This part joins the output of a robot's shoulder reducer to the cheek of the turret that carries the arm. Distances run inward from the cheek's outer face, along the joint axis, in mm.

- Cheek: 10 thick, bore 150, twelve M5 threads on a 162 circle; the seat round it is 173 across.
- Reducer output: face at 12, outside 97, twelve M5 threads on a 72 circle. A 44 shaft spins in its centre and stands 1 proud.
- Reducer housing, which swings with the arm: 115 across, from 15 inward.
- Lip seal in the arm: 150 × 176 × 6, from 12 to 18, rubbing on this part at up to 270°/s.
- A cover closes the cheek 14 outside the datum; screw heads must stay below that.
- Torque: 433 N m peak, reversing.
- Coolant splash outside; 400 a year.

The torque comes in on a 72 mm circle and leaves on a 162 mm one, so the part is a stepped disc, turned from 6061. The peak loads each inner screw with 433 / (0.036 × 12) = 1.0 kN and each outer one with 0.45 kN. A 12 mm web carries the inner screws. Their heads sit in a 100 mm recess, 8 mm deep.

Two fits centre the joint: a 149.94 mm spigot in the cheek and a 97 mm pilot, 2.5 mm deep, on the output. The spigot runs on past the cheek to 18 mm, where it is also the seal's track. A lip seal wants a track of about 45 HRC, or 450 HV, and bare 6061 is far softer, so grit from the coolant would groove it and the seal would leak. The spigot therefore gets a hard anodised layer 0.05 mm thick, of 400 to 500 HV, polished to Ra 0.2 to 0.8 µm, with all else masked. The layer adds 0.05 mm to the diameter, so the spigot is turned to 149.89 mm first; the model has the finished 149.94 mm. Its wear under the lip is still to be tested.

Behind the pilot the end is opened to 142 mm, clear of the swinging housing. A 46 mm centre bore clears the spinning shaft.

The part in build123d (millimetres):

```python
"""Shoulder hub. z runs inward from the flange's outer face, which lies 8 outside the cheek's: z = 8 is the brief's datum."""

import math
from collections import namedtuple
from build123d import *

PLAY = 0.04  # off the diameter of a spigot that slides home
LEAD = 0.5  # lead-in chamfers


class Reducer(namedtuple("Reducer", "size od flange pcd count screw body depth out_z length bore shaft out_d out_pcd out_count out_screw in_d in_pcd in_screw grams")):
    @property
    def in_z(self):
        return self.out_z + 1 - self.length


SIZE_32 = Reducer(32, 147, 11, 132, 12, 5, 115, 32.5, 25, 65.5, 36, 44, 97, 72, 12, 5, 54, 45, 4, (3060, 900, 400))  # J1 and J2
OUT_PILOT = 2.5  # how deep an output sits in its link
CHEEK_FLOOR = 110
J2_SEAL = (150, 176, 6)


def facing(way, x=0, y=0, z=0):
    """The plane through a point that looks along way."""
    normal = [(way[0] + "1" if axis == way[1] else 0) for axis in "XYZ"]
    return Plane((x, y, z), x_dir=(0, 1, 0) if way[1] == "X" else (1, 0, 0), z_dir=tuple(map(int, normal)))


def radial(radius, degrees, centre=(0, 0)):
    return centre[0] + radius * math.cos(math.radians(degrees)), centre[1] + radius * math.sin(math.radians(degrees))


def bolt_circle(pcd, count, start=0):
    return tuple(radial(pcd / 2, start + 360 * k / count) for k in range(count))


def cornered(points):
    """The edges of an open line through points (x, y) or (x, y, corner radius)."""
    spots, edges = [Vector(*p[:2]) for p in points], []
    at = spots[0]
    for before, here, after, point in zip(spots, spots[1:], spots[2:], points[1:]):
        come, go = (here - before).normalized(), (after - here).normalized()
        back = point[2] * math.tan(math.radians(come.get_angle(go)) / 2) if len(point) > 2 else 0
        edges.append(Edge.make_line(at, here - come * back))
        if back:
            edges.append(Edge.make_tangent_arc(here - come * back, come, here + go * back))
        at = here + go * back
    return edges + [Edge.make_line(at, spots[-1])]


def half_section(points):
    """The face to revolve about z, from points (radius, z[, corner radius])."""
    return Plane.XZ * Face(Wire(cornered((*points, points[0]))))


def turned(points, plane=Plane.XY):
    return plane * Solid.revolve(half_section(points), 360, Axis.Z)


PITCH = {3: 0.5, 4: 0.7, 5: 0.8, 6: 1, 8: 1.25, 10: 1.5, 12: 1.75, 16: 2}
TAP_DRILL = {3: 2.5, 4: 3.3, 5: 4.2, 6: 5, 8: 6.8, 10: 8.5, 12: 10.2, 16: 14}
CLEAR = {3: 3.4, 4: 4.5, 5: 5.5, 6: 6.6, 8: 9, 10: 11, 12: 13.5, 16: 18}


class Site(namedtuple("Site", "way level points", defaults=(((0, 0),),))):
    """Places on a face that looks along way. Points are (y, z), (x, z) or (x, y)."""

    @property
    def planes(self):
        axis = "XYZ".index(self.way[1])
        return [facing(self.way, *p[:axis], self.level, *p[axis:]) for p in self.points]

    @property
    def plane(self):
        return self.planes[0]

    def raised(self, by):
        return self._replace(level=self.level + by * int(self.way[0] + "1"))

    def only(self, *which):
        return self._replace(points=tuple(self.points[k] for k in which))

    def without(self, *which):
        return self.only(*(k for k in range(len(self.points)) if k not in which))


class Tapped(namedtuple("Tapped", "site m depth through", defaults=(0,))):
    """Threads of that depth: blind, or drilled through a wall of the thickness given."""

    @property
    def drilled(self):
        return self.through + 3.6 * PITCH[self.m] if self.through else self.depth + 3 * PITCH[self.m]

    def tools(self):
        core = TAP_DRILL[self.m] / 2
        thread = self.depth + 2 * PITCH[self.m] * (self.depth == self.through)
        return [turned(((0, 0), (self.m / 2, 0), (self.m / 2, -thread), (core, -thread), (core, -self.drilled), (0, -self.drilled - 0.364 * core)), p) for p in self.site.planes]


class Drilled(namedtuple("Drilled", "site d depth")):
    """Through holes."""

    def tools(self):
        return [Solid.make_cylinder(self.d / 2, self.depth, p.offset(-self.depth)) for p in self.site.planes]


def machine(*features):
    """Cuts features from the part that is being built."""
    add([tool for feature in features for tool in feature.tools()], mode=Mode.SUBTRACT)


def output_holes(reducer, way, level, depth):
    """The holes for the screws that go into a reducer's output."""
    return Drilled(Site(way, level, bolt_circle(reducer.out_pcd, reducer.out_count)), CLEAR[reducer.out_screw], depth)


TURRET_J2_THREADS = [Tapped(Site("-Y", -CHEEK_FLOOR, bolt_circle(162, 6)), 5, 10, 10), Tapped(Site("+Y", CHEEK_FLOOR, bolt_circle(162, 12)), 5, 10, 10)]


class Round(namedtuple("Round", "outside bore grooves tip", defaults=((), (), (LEAD, LEAD)))):
    """Steps (diameter, up to z) outside and in the bore, and grooves (diameter, from z, width). Every outer corner is chamfered, the last one outside by tip (depth, length)."""

    @property
    def length(self):
        return self.outside[-1][1]

    def side(self, inner=False):
        """The points (radius, z) of the outside or of the bore, from z = 0 up."""
        steps, into = (self.bore, 1) if inner else (self.outside, -1)
        points, low = [], 0
        for k, (d, high) in enumerate(steps):
            bare = [not 0 <= n < len(steps) or into * (steps[n][0] - d) > 0 for n in (k - 1, k + 1)]
            points += [(d / 2 + into * LEAD, low), (d / 2, low + LEAD)] if bare[0] else [(d / 2, low)]
            depth, length = self.tip if high == self.length and not inner else (LEAD, LEAD)
            points += [(d / 2, high - length), (d / 2 + into * depth, high)] if bare[1] else [(d / 2, high)]
            low = high
        return points or [(0, 0), (0, self.length)]

    def turn(self):
        """Revolves the blank in the part that is being built."""
        revolve(half_section(self.side() + self.side(True)[::-1]), Axis.Z)
        for d, z, width in self.grooves:
            revolve(half_section(((d / 2, z), (d, z), (d, z + width), (d / 2, z + width))), Axis.Z, mode=Mode.SUBTRACT)


def flange_holes(threads, depth, level=0, way="-Z"):
    """Clearance holes in a flange that is screwed to those threads."""
    return Drilled(Site(way, level, threads.site.points), CLEAR[threads.m], depth)


# The spigot is drawn as finished: turned 0.05 smaller, then hard anodised 0.05 thick and polished for the seal's lip.
SHOULDER_HUB = Round(((172, 8), (J2_SEAL[0] - 1.5 * PLAY, 26)), ((100, 8), (46, 20), (SIZE_32.out_d, 20 + OUT_PILOT), (142, 26)))
SHOULDER_HUB_HOLES = flange_holes(TURRET_J2_THREADS[1], 8), output_holes(SIZE_32, "-Z", 8, 12)

with BuildPart() as hub:
    SHOULDER_HUB.turn()
    machine(*SHOULDER_HUB_HOLES)

result = hub.part
```
